One arm carries one motor of a racing quadcopter. It is the part that crashes bend, so one shape must fit all four corners. 8,000 a year.

From the frame centre, for the corner at +x, +y:

- Motor axis 60 mm out, at 49.3° to x. M2 screws on a 9 or 12 mm circle, at 45° to the arm. They are 5 mm long, enter from below, and need 2 mm in the motor.
- The motor is 17.6 mm across. Its shaft end and 4 mm clip reach 1.5 mm below its seat.
- Neighbouring arms meet it at x = 0 and y = 0.
- A locator reaches 2.7 mm down into the root: a 4.47 mm boss at (5.4, 6.6), and ribs 2 mm wide on both axes, reaching 6 mm out.
- M2 screw at (10, 10). M3 screw and 4.8 mm post at (6.2, 17).
- Flat plates clamp the root above and below.
- Three 1.1 mm leads lie on top.
- Load: 2.8 N of lift.

The motor screws settle the thickness: 5 mm less 2 mm leaves 3 mm. A flat part with through holes works either way up, so one shape fits every corner.

The parallel length is 6 mm wide. It covers the three leads and blocks little of the propeller's wash. From its root to the motor is 40 mm, so lift gives 2.8 × 40/9 = 12 MPa. In 7075-T6 it bends at about 112 N.

It is routed from sheet. The boss hole is reamed to 4.5 mm, and the root edges are finished in the same set-up, since together they aim the arm. The root keeps 0.03 mm from each rib and from each neighbour's plane.

At the motor, 2.2 mm slots take both bolt circles and a 4.8 mm hole clears the clip. Lobes surround the screws, and a bumper reaches 10.4 mm past the axis, 1.6 mm beyond the motor, to take knocks. An ear of 3.7 mm radius carries the post.

CAD program (OpenSCAD, mm):

```openscad
// Arm. The rear left arm. Turned round or over, it serves all four corners.

$fn = 96;

M2_HOLE = 2.2;
M3_HOLE = 3.2;
WHEELBASE = 120;
ARM_ANGLE = 49.3;
ARM_T = 3;
ARM_W = 6;
ARM_WAIST = 12.1;  // half width between two arms
ARM_FLARE = 20;    // radius at which the arm runs parallel
WAIST_R = 28;
FLARE_BLEND_R = 10;
EAR_BLEND_R = 2.8;
MITRE_GAP = 0.03;  // a side, between two arm roots
PAD_LOBE_R = 3.5;
PAD_NOTCH_R = 3;
PAD_FLARE_R = 6;
BUMPER_R = 2.2;
BUMPER_AT = 8.2;
MOTOR_PCD = 12;       // M2 bolt circle of 13 to 14 mm stators
SMALL_MOTOR_PCD = 9;  // and of 11 mm stators
CLIP_RELIEF_D = 4.8;
UPRIGHT_AT = [6.2, 17];
EAR_R = 3.7;
STACK_PITCH = 20;  // 20 x 20 M2 stack pattern
ARM_SCREW_AT = [5.4, 6.6];
BOSS_SEAT_D = 4.5;
KEY_W = 2;
KEY_L = 12;
KEY_ROOT_R = 1.1;
KEY_PLAY = MITRE_GAP;
DECK_NOTCH_Y = 12.4;
RELIEF_R = 0.85;
ARC_STEPS = 32;

function polar(radius, angle) = radius * [cos(angle), sin(angle)];

// A place by its distance along the rear left arm, and across it toward the craft's middle line.
function on_arm(along, across = 0) = polar(along, ARM_ANGLE) + polar(across, ARM_ANGLE + 90);

function unit(v) = v / norm(v);

// Centre of the shorter arc from a to b. It bulges to the left of the way if radius > 0, else to the right.
function arc_centre(a, b, radius) =
    let (way = unit(b - a), half = norm(b - a) / 2)
    (a + b) / 2 - sign(radius) * sqrt(radius * radius - half * half) * [-way.y, way.x];

function radius_arc(a, b, radius) =
    let (centre = arc_centre(a, b, radius),
         start = atan2(a.y - centre.y, a.x - centre.x),
         sweep = -sign(radius) * 2 * asin(norm(b - a) / 2 / abs(radius)))
    [for (i = [0 : ARC_STEPS]) centre + polar(abs(radius), start + sweep * i / ARC_STEPS)];

MOTOR_AT = on_arm(WHEELBASE / 2);
STACK_AT = [STACK_PITCH / 2, STACK_PITCH / 2];

module slot(length, width) {
    hull()
        for (side = [-1, 1])
            translate([side * (length - width) / 2, 0])
                circle(d = width);
}

module cross_key(play = 0) {
    root_r = KEY_ROOT_R + 3 * play;
    offset(r = -root_r)
        offset(delta = root_r)
            for (turn = [0, 90])
                rotate(turn)
                    slot(KEY_L + 2 * play, KEY_W + 2 * play);
}

// Where a hollow arc of that radius, left of the way from lobe a to lobe b, touches each of them.
function notch(a, a_r, b, b_r, radius) =
    let (span = norm(b - a),
         turn = acos((pow(a_r + radius, 2) + span * span - pow(b_r + radius, 2)) / (2 * span * (a_r + radius))),
         centre = a + polar(a_r + radius, atan2(b.y - a.y, b.x - a.x) + turn))
    [a + unit(centre - a) * a_r, b + unit(centre - b) * b_r];

// Four lobes round the screws, a bumper at the tip, and the flare into the arm, which lies toward -x.
module motor_pad() {
    bolt = MOTOR_PCD / 2 / sqrt(2);
    inner = [-bolt, bolt];
    outer = [bolt, bolt];
    flare_y = ARM_W / 2 + PAD_FLARE_R;
    flare_x = -bolt - sqrt(pow(PAD_FLARE_R + PAD_LOBE_R, 2) - pow(flare_y - bolt, 2));
    stops = concat(
        [[flare_x, ARM_W / 2], inner + unit([flare_x, flare_y] - inner) * PAD_LOBE_R],
        notch(inner, PAD_LOBE_R, outer, PAD_LOBE_R, PAD_NOTCH_R),
        notch(outer, PAD_LOBE_R, [BUMPER_AT, 0], BUMPER_R, RELIEF_R)
    );
    radii = [-PAD_FLARE_R, PAD_LOBE_R, -PAD_NOTCH_R, PAD_LOBE_R, -RELIEF_R];
    side = [for (i = [0 : len(radii) - 1]) each radius_arc(stops[i], stops[i + 1], radii[i])];
    tip = stops[len(stops) - 1];
    polygon(concat(
        side,
        radius_arc(tip, [tip.x, -tip.y], BUMPER_R),
        [for (i = [len(side) - 1 : -1 : 0]) [side[i].x, -side[i].y]]
    ));
}

module outline() {
    ear_x = UPRIGHT_AT.x;
    ear_y = UPRIGHT_AT.y;
    crotch = [MITRE_GAP, DECK_NOTCH_Y];
    crotch_r = ear_x - EAR_R;
    crotch_end = [crotch_r, DECK_NOTCH_Y + crotch_r];

    // blend between the ear and the arm
    ear_blend_y = ARM_W / 2 + EAR_BLEND_R;
    ear_blend_x = UPRIGHT_AT * on_arm(1)
        + sqrt(pow(EAR_R + EAR_BLEND_R, 2) - pow(ear_blend_y - UPRIGHT_AT * on_arm(0, 1), 2));
    ear_touch = UPRIGHT_AT + unit(on_arm(ear_blend_x, ear_blend_y) - UPRIGHT_AT) * EAR_R;

    // blend between the arm and the hollow of the waist
    waist = [ARM_WAIST, MITRE_GAP];
    waist_centre = arc_centre(on_arm(ARM_FLARE, -ARM_W / 2), waist, -WAIST_R);
    flare_blend_y = -ARM_W / 2 - FLARE_BLEND_R;
    flare_blend_x = waist_centre * on_arm(1)
        - sqrt(pow(WAIST_R - FLARE_BLEND_R, 2) - pow(flare_blend_y - waist_centre * on_arm(0, 1), 2));
    waist_touch = waist_centre + unit(on_arm(flare_blend_x, flare_blend_y) - waist_centre) * WAIST_R;

    polygon(concat(
        [[MITRE_GAP, MITRE_GAP]],
        radius_arc(crotch, crotch_end, -crotch_r),
        [[crotch_r, ear_y], UPRIGHT_AT],
        radius_arc(ear_touch, on_arm(ear_blend_x, ARM_W / 2), -EAR_BLEND_R),
        [on_arm(WHEELBASE / 2, ARM_W / 2), on_arm(WHEELBASE / 2, -ARM_W / 2)],
        radius_arc(on_arm(flare_blend_x, -ARM_W / 2), waist_touch, -FLARE_BLEND_R),
        radius_arc(waist_touch, waist, -WAIST_R)
    ));
    translate(UPRIGHT_AT)
        circle(EAR_R);
    translate(MOTOR_AT)
        rotate(ARM_ANGLE)
            motor_pad();
}

module motor_holes() {
    circle(d = CLIP_RELIEF_D);
    for (turn = [45 : 90 : 315])
        rotate(turn)
            translate([(MOTOR_PCD + SMALL_MOTOR_PCD) / 4, 0])
                slot((MOTOR_PCD - SMALL_MOTOR_PCD) / 2 + M2_HOLE, M2_HOLE);
}

module arm() {
    linear_extrude(ARM_T)
        difference() {
            outline();
            cross_key(KEY_PLAY);
            translate(MOTOR_AT)
                rotate(ARM_ANGLE)
                    motor_holes();
            translate(UPRIGHT_AT)
                circle(d = M3_HOLE);
            translate(ARM_SCREW_AT)
                circle(d = BOSS_SEAT_D);
            translate(STACK_AT)
                circle(d = M2_HOLE);
        }
}

arm();
```
